- Carries two swinging blades on a toy drone's rotor shaft.
- Datum: rotor axis, with z up from the top of the arm beneath, which doesn't turn.
- Shaft: 1.5 mm, with a flat 0.25 mm deep from z 1.3 up to its end at z 6.8. A groove for a 3.2 mm circlip starts at z 5.45.
- Blades: pivots 7.9 mm either side of the axis. Eyes are 2.2 mm thick with a 3.2 mm bore, and reach to 2.7 mm from the axis. They must swing freely.
- A cap bridges both pivots at z 6.9 and has a 1.6 mm hole over each.
- At 6,200 rpm each blade pulls outward with 9.4 N and lifts 0.25 N. The shaft gives 6.3 N mm.
- Blades are replaced by the user; the hub stays on.
- Quantity: 400,000 a year.

The outward pull of the blades is the main load. I put a 3 mm post through each eye, on a bar 7.2 mm wide and 1.4 mm thick. The posts are 2.4 mm high, so the eyes keep 0.2 mm of end play when the cap is tightened on the posts. Even without the cap's help, 9.4 N at 1.2 mm above the bar bends a post, with its 1.1 mm screw pilot, to only 11.3 / 2.6 = 4.3 MPa.

The centre stem is 4.2 mm across and clears the blade eyes by 0.6 mm. Its bore is 1.46 mm with a matching flat: the press takes out the play, the flat carries the torque, and the circlip above the stem carries the lift. The first 0.7 mm of bore is 1.5 mm wide and guides the shaft in.

Nylon, PA6, suits a part that stays stretched over a shaft. It is moulded, with one core pin forming bore and flat.

The part in build123d (millimetres):

```python
"""Hub. Z runs up the rotor axis from 12.2 mm below the top of the arm."""

from functools import cache
from build123d import *

SMALL, LARGE = 1.4, 1.7  # tapping screws
PILOT = {SMALL: 1.1, LARGE: 1.35}
SHAFT_D = 1.5
FLAT_FROM = 13.5
FLAT_DEEP = 0.25
HUB_PRESS = 0.04
PIVOT_R, HUB_WIDE, HUB_FROM, BAR_FROM, BAR_TO, HUB_STEM_D, STEM_TOP, POST_D, POST_TOP = 7.9, 7.2, 12.8, 15.3, 16.7, 4.2, 17.6, 3.0, 19.1


def rod(d, z0, z1, at=(0, 0)):
    return Solid.make_cylinder(d / 2, abs(z1 - z0), Plane((*at, min(z0, z1))))


def block(x0, x1, y0, y1, z0, z1):
    return Solid.make_box(abs(x1 - x0), abs(y1 - y0), abs(z1 - z0), Plane((min(x0, x1), min(y0, y1), min(z0, z1))))


def lead_in(d, z, way, at=(0, 0), size=0.3):
    """The chamfer at the mouth of a bore that runs from z along way."""
    return Solid.make_cone(d / 2 + size, d / 2 - 0.1, size + 0.1, Plane((*at, z), z_dir=(0, 0, way)))


def pair(solid):
    return [solid, solid.mirror(Plane.YZ)]


@cache
def make_hub():
    with BuildPart() as hub:
        with BuildSketch(Plane.XY.offset(BAR_FROM)):
            SlotCenterToCenter(2 * PIVOT_R, HUB_WIDE)
        extrude(amount=BAR_TO - BAR_FROM)
        add([rod(HUB_STEM_D, HUB_FROM, STEM_TOP), *pair(rod(POST_D, BAR_TO, POST_TOP, (PIVOT_R, 0)))])
        seat = rod(SHAFT_D - HUB_PRESS, FLAT_FROM, STEM_TOP) & block(-1, 1, -1, (SHAFT_D - HUB_PRESS) / 2 - FLAT_DEEP, HUB_FROM, STEM_TOP)
        add([seat, rod(SHAFT_D, HUB_FROM, FLAT_FROM), lead_in(SHAFT_D, HUB_FROM, 1), *pair(rod(PILOT[SMALL], BAR_FROM, POST_TOP, (PIVOT_R, 0)))], mode=Mode.SUBTRACT)
    return hub.part


result = make_hub()
```
